The part sits on a rotator's output and carries a chuck's face plate. It also has to keep weld spatter out of the rotator. z = 0 is the output's face.

- **Rotator:** 40 mm bore, and three M6 threads on a 55 mm circle. Long screws from the face plate pass through to them.
- **Lip seal:** for a 70 mm shaft, 90 mm outside, from z = 1 to 9. It is held in a fixed plate whose top is at z = 10.
- **Face plate:** seats at z = 28, with a 39.95 mm spigot 4 mm long and a 70 mm foot.
- **Room:** nothing else stands within 75 mm of the axis.
- **Load:** 15 kg on top, 10 N m, 30 N m at peak, 60 rpm.

Two go into each machine, 200 a year.

Every working surface is round and on one axis, so this is a turned part. 6061-T6 keeps the turning mass low.

A 39.95 mm spigot, 4 mm long, centres it in the rotator's bore. A 40 mm recess on top, 5 mm deep, centres the face plate and leaves 1 mm under its spigot, so the faces seat first.

The seal runs on the 70 mm hub, whose edge is chamfered over the first millimetre to lead the lip on. Above it the hub widens into a disc 140 mm across and 10 mm thick. It overhangs the 90 mm seal by 25 mm all round, so spatter lands on the disc. It clears the fixed plate by 8 mm and the nearest neighbour by 5 mm.

Three 6.6 mm holes let the long screws through, and a 24 mm bore takes weight out of the middle.

Bare aluminium is soft under a seal lip. At 60 rpm the lip rubs at only 0.22 m/s, but its track should be checked in service.

The part in FreeCAD (millimetres):

```python
"""Spindle. The seal runs on its hub; its disc keeps spatter off the seal."""

import math
import FreeCAD as App
import Part
from FreeCAD import Vector


def polar(circle, angles):
    return [(circle / 2 * math.cos(math.radians(a)), circle / 2 * math.sin(math.radians(a))) for a in angles]


CLEAR = {3: 3.4, 4: 4.5, 5: 5.5, 6: 6.6, 8: 9}  # ISO 273 medium


class ROTATOR:
    bore = 40
    circle = 55


class TURNTABLE:
    d = 140
    hub = 70
    disc = (18, 28)
    spigot = 4
    bore = 24


def holes(span, points, d):
    return [Part.makeCylinder(d / 2, span[1] - span[0], Vector(x, y, span[0])) for x, y in points]


def turned(profile):
    """Revolves corners (diameter, place along the axis)."""
    corners = [Vector(d / 2, 0, z) for d, z in profile]
    face = Part.Face(Part.makePolygon(corners + corners[:1]))
    return face.revolve(Vector(0, 0, 0), Vector(0, 0, 1), 360)


HUB_SCREWS = polar(ROTATOR.circle, (60, 180, 300))

t = TURNTABLE
pilot, (low, high) = ROTATOR.bore - 0.05, t.disc
spindle = turned([
    (t.bore, -t.spigot), (pilot - 1, -t.spigot), (pilot, 0.5 - t.spigot), (pilot, 0),
    (t.hub - 2, 0), (t.hub, 1), (t.hub, low),
    (t.d - 1, low), (t.d, low + 0.5), (t.d, high - 0.5), (t.d - 1, high),
    (ROTATOR.bore + 1, high), (ROTATOR.bore, high - 0.5), (ROTATOR.bore, high - t.spigot - 1),
    (t.bore, high - t.spigot - 1),
])
spindle = spindle.cut(holes((0, high), HUB_SCREWS, CLEAR[6]))

result = spindle
Part.show(result)
```
